- Carries a mower's rotating blade carrier on the end of the engine's upright crankshaft.
- Datum: the carrier's upper face, on the shaft's axis.
- Carrier: a plate 8 thick below the datum, with a centring hole of 36.3 and four holes for M10 on an 80 circle. Its bolts come from below.
- Shaft: 25.4 diameter. It ends 6 above the datum and has a shoulder at 70. Its key is 6.35 square, from 10 to 66, and stands 3.15 out of the shaft.
- A belt pulley fills the shaft from 40 to the shoulder.
- A bolt in the shaft's end, with a washer 50 across, must hold hub and pulley against the shoulder.
- A guard plate with a 54 hole surrounds the shaft, from 35 to 37.
- 28 N m at most, at 2,300 rpm, with shocks.
- Wet grass all round. 400 a year.

Everything here is round about one axis, so the hub is turned from bar and then broached for the key.

The barrel is 50 mm in diameter, which passes the guard's hole with 2 mm all round, and rises 40 mm to meet the pulley. The flange is 110 mm across, so the M10 holes on the 80 circle have metal outside them. Its 12 mm give the carrier's bolts 12 mm of thread.

Below the flange a 36 mm spigot centres the carrier. It is 8.5 mm long, half a millimetre more than the carrier's thickness. The end washer therefore presses on the hub and not on the carrier, and the bolt clamps hub and pulley up to the shoulder. The washer still reaches under the carrier and would catch it.

The key works over about 27 mm: 28 N m / 12.7 mm = 2,200 N on 85 mm², or 26 MPa. That leaves S235 a wide margin for shocks.

The part in build123d (millimetres):

```python
"""Cutter hub."""

from build123d import *

CRANKSHAFT_D = 25.4
CRANKSHAFT_SHOULDER = 196
ENGINE_KEY = (6.35, 6.35, 56, 3.2)
PULLEY_HUB = (48, 30)
PULLEY_Z = CRANKSHAFT_SHOULDER - PULLEY_HUB[1]
HUB_D, HUB_FLANGE, HUB_BOLTS, HUB_Z = 50, (110, 12), [(40, 0), (0, 40), (-40, 0), (0, -40)], 126
CARRIER_T = 8
HUB_PILOT = (36, CARRIER_T + 0.5)  # stands proud of the carrier, so that the cutter's washer bears on the hub


def outline(points):
    """A polygon; a third number rounds that corner."""
    turn = sum(a[0] * b[1] - a[1] * b[0] for a, b in zip(points, points[1:] + points[:1]))
    with BuildSketch() as shape:
        Polygon(*[p[:2] for p in (points if turn > 0 else points[::-1])], align=None)
        for p in points:
            if len(p) > 2 and p[2]:
                fillet(shape.vertices().sort_by_distance((*p[:2], 0))[0], p[2])
    return shape.sketch


def turned(points):
    """A solid of revolution about z from (radius, z) points."""
    with BuildPart() as piece:
        with BuildSketch(Plane.XZ):
            add(outline(points))
        revolve(axis=Axis.Z)
    return piece.part


def keyway(bore, key):
    """A bore with a hub's keyway toward +x."""
    with BuildSketch() as hole:
        Circle(bore / 2)
        Rectangle(keyway_reach(bore, key), key[0], align=(Align.MIN, Align.CENTER))
    return hole.sketch


def keyway_reach(bore, key):
    return bore / 2 - key[3] + key[1] + 0.3


def bore_chamfers(bore, low, high):
    """The lead-in at both mouths of a bore."""
    r = bore / 2
    return turned([(0, low), (r + 0.5, low), (r - 1, low + 1.5), (r - 1, high - 1.5), (r + 0.5, high), (0, high)])


(flange, thick), (pilot, deep), high = HUB_FLANGE, HUB_PILOT, PULLEY_Z - HUB_Z
with BuildPart() as hub:
    add(turned([(0, -deep), (pilot / 2 - 0.7, -deep), (pilot / 2, 0.7 - deep), (pilot / 2, 0), (flange / 2, 0), (flange / 2, thick), (HUB_D / 2, thick, 2), (HUB_D / 2, high), (0, high)]))
    with BuildSketch():
        add(keyway(CRANKSHAFT_D, ENGINE_KEY))
        with Locations(*HUB_BOLTS):
            Circle(10 / 2)  # M10
    extrude(amount=high, both=True, mode=Mode.SUBTRACT)
    add(bore_chamfers(CRANKSHAFT_D, -deep, high), mode=Mode.SUBTRACT)

result = hub.part
```
